This is the seat on which an aircraft's wing is screwed to its pod; 100 a year, used in dry weather. Datum: x from the midplane, y forward from the wing's leading edge, z up from the skid.

The wing's flat underside rests at z = 112. Four M5 screws at x = ±36, y = −72 and −118 enter tee nuts with 6.5 mm barrels, set in 26 mm round plates glued underneath. A 3 g pull-up lifts with 135 N in all, centred at y = −62.

Bulkheads, 3 mm thick, face each other at y = −8 and −160. Their slots take tabs 12 mm wide at x = ±20, from z = 109 to 112. The skin at the sides is 50 to 55 mm from the midplane.

Cables rise through two holders at x = ±36, y = −95, with keys of 15.8 × 19.8 mm. Below the middle, at y = −84, lies a speed controller, 25 × 68 mm, which must stay within reach.

The seat must be flat, join both bulkheads and skins, and let hands and cables through. A 3 mm birch plywood plate, cut by laser, does this in one piece. Its edge follows the skin's inside at the wing plane, for a glue joint along both sides. Two tabs at each end fix its height in the bulkheads.

The lift acts ahead of the screws, so each front one carries 135 × 56 / (2 × 46) = 82 N. The round plates below spread that, so the shear in the saddle is only 82 / (π × 26 × 3) = 0.33 MPa. The holes are 6.7 mm, a loose fit on the nuts' barrels.

Two 16 × 20 mm openings hold the cable holders' keys and stop them turning. Between them a 36 × 60 mm window gives access to the speed controller, and leaves 10 mm of wood beside each cable opening. Two more windows, front and rear, save weight away from the screws.

The part in FreeCAD (millimetres):

```python
"""Wing saddle. x and y are the aircraft's; z = 0 is the plate's underside, 109 above the skid."""

import math
import FreeCAD as App
import Part
from FreeCAD import Vector

UP = Vector(0, 0, 1)
SIDES = (1, -1)
GLUE = 0.1  # bond line, and the play of a glued tube or peg
PLAY = 0.2  # round tabs, skins and whatever slides in
WING_Z = 112
BAY_Y = (-130, -60)
BAY_MID = sum(BAY_Y) / 2
WING_SCREWS = [(x, BAY_MID + y) for y in (23, -23) for x in (36, -36)]
RISER_X, RISER = 36, (16, 20, 3)  # cable ways in the saddle
ROWS = [(-680, 76, 114, 19, 2), (-600, 73, 116, 21, 2), (-480, 68, 121, 27, 2.1), (-360, 60, 127, 37, 2.3), (-250, 45, 131, 48, 2.6), (-150, 22, 133, 58, 2.8), (-50, 6, 132, 64, 3), (50, 3, 128, 66, 3), (200, 3, 120, 66, 3), (310, 8, 113, 63, 2.8), (410, 10, 111, 62, 2.7)]
DOME = 85
WALL = 1
DRAFT = 1.5
PLY = 3
FRONT_FRAME = -8
MID_FRAME = -163
TENON_X = 20
TENON_W = 12
SADDLE_WINDOWS = [(-36, 36, -54, -18, 8), (-18, 18, BAY_MID - 30, BAY_MID + 30, 6), (-32, 32, -152, -134, 8)]  # the middle one lies over the speed controller
TEE_NUT_BARREL = 6.5  # barrel diameter


def slab(x0, x1, y0, y1, z0, z1, r=0):
    """A block between these planes, its upright edges rounded."""
    block = Part.makeBox(x1 - x0, y1 - y0, z1 - z0, Vector(x0, y0, z0))
    if r:
        upright = [e for e in block.Edges if abs(e.tangentAt(e.FirstParameter).z) > 0.5]
        block = block.makeFillet(r, upright)
    return block


def risers(z0, z1):
    """The cable ways."""
    half, long, r = RISER[0] / 2, RISER[1] / 2, RISER[2]
    return [slab(s * RISER_X - half, s * RISER_X + half, BAY_MID - long, BAY_MID + long, z0, z1, r) for s in SIDES]


def half_section(y, z0, z1, half, n, side):
    """One side of a section, a superellipse that leans in from the seam by the draft."""
    mid, high = (z0 + z1) / 2, (z1 - z0) / 2
    lean = math.tan(math.radians(DRAFT)) * half
    turns = [k * math.pi / 400 for k in range(401)]
    out = [abs(math.sin(t)) ** (2 / n) if 0 < k < 400 else 0 for k, t in enumerate(turns)]
    fine = [Vector(side * half * r, y, mid + (high - lean * r) * math.copysign(abs(math.cos(t)) ** (2 / n), math.cos(t))) for t, r in zip(turns, out)]
    run = [0.0]
    for a, b in zip(fine, fine[1:]):
        run.append(run[-1] + (b - a).Length)
    points = [fine[0]]
    for k in range(1, 12):
        s = run[-1] * k / 12
        i = max(j for j in range(400) if run[j] <= s)
        points.append(fine[i] + (fine[i + 1] - fine[i]) * ((s - run[i]) / (run[i + 1] - run[i])))
    points.append(fine[-1])
    ways = [Vector(way * side * half, 0, -lean).normalize() * (run[-1] / 12) for way in (1, -1)]
    curve = Part.BSplineCurve()
    curve.interpolate(Points=points, Parameters=[float(k) for k in range(13)], InitialTangent=ways[0], FinalTangent=ways[1])
    return curve.toShape()


def stations(inset, past):
    """ROWS, inset all round and closed by the dome, at even steps on curves that never overshoot them."""
    slope = lambda k, i: (ROWS[min(k + 1, len(ROWS) - 1)][i] - ROWS[max(k - 1, 0)][i]) / (ROWS[min(k + 1, len(ROWS) - 1)][0] - ROWS[max(k - 1, 0)][0])
    rows = [(r[0], *(r[i] + way * inset * math.hypot(1, slope(k, i)) for i, way in ((1, 1), (2, -1), (3, -1))), r[4]) for k, r in enumerate(ROWS)]
    rows[0] = (rows[0][0] - past, *(rows[0][i] - past * slope(0, i) for i in (1, 2, 3)), rows[0][4])
    y, z0, z1, half, n = rows.pop()
    for f in (1, 0.99, 0.97, 0.93, 0.87, 0.8, 0.7, 0.6, 0.5, 0.4, 0.3, 0.2, 0.1):
        mid, high = (z0 + z1) / 2, (z1 - z0) / 2
        rows.append((y - DOME + (DOME - inset) * math.sqrt(1 - f * f), mid - high * f, mid + high * f, half * f, n))
    steps = [math.hypot(b[0] - a[0], b[3] - a[3]) * (1 if b[0] > y - DOME else 0.4) for a, b in zip(rows, rows[1:])]
    rates = [[(v - u) / h for u, v in zip(a, b)] for a, b, h in zip(rows, rows[1:], steps)]
    slopes = [rates[0], *([2 * p * q / (p + q) if p * q > 0 else 0 for p, q in zip(a, b)] for a, b in zip(rates, rates[1:])), rates[-1]]
    out, count = [], 36
    for i in range(count):
        s, k = i * sum(steps) / (count - 1), 0
        while k < len(steps) - 1 and s > steps[k]:
            s, k = s - steps[k], k + 1
        t, h = s / steps[k], steps[k]
        out.append([(1 + 2 * t) * (1 - t) ** 2 * a + t * (1 - t) ** 2 * h * p + t * t * (3 - 2 * t) * b + t * t * (t - 1) * h * q for a, b, p, q in zip(rows[k], rows[k + 1], slopes[k], slopes[k + 1])])
    return out


def hull(inset=0, past=0):
    """The fuselage as a solid, inset from its outside; past lengthens it at the tail."""
    wires = [Part.Wire([half_section(*row, s) for s in SIDES]) for row in stations(inset, past)]
    return Part.makeLoft(wires, True, False, False, 8)


def room():
    """What frames and fittings may fill."""
    return hull(WALL + GLUE, 1)


def windows(*openings):
    return [slab(*sides, 0, PLY, r) for *sides, r in openings]


def tenons(*frames, z=0):
    """The saddle's tabs, through these bulkheads."""
    return [slab(s * TENON_X - TENON_W / 2, s * TENON_X + TENON_W / 2, y, y + PLY, z, z + PLY) for y in frames for s in SIDES]


rear = MID_FRAME + PLY
section = Part.makePlane(200, FRONT_FRAME - rear, Vector(-100, rear, WING_Z))
outline = section.common(room()).Faces[0].translated(UP * -WING_Z)
saddle = outline.extrude(UP * PLY)
saddle = saddle.multiFuse(tenons(MID_FRAME, FRONT_FRAME)).removeSplitter()
holes = [Part.makeCylinder((TEE_NUT_BARREL + PLAY) / 2, PLY, Vector(x, y, 0)) for x, y in WING_SCREWS]
saddle = saddle.cut(risers(0, PLY) + windows(*SADDLE_WINDOWS) + holes)

result = saddle
Part.show(result)
```
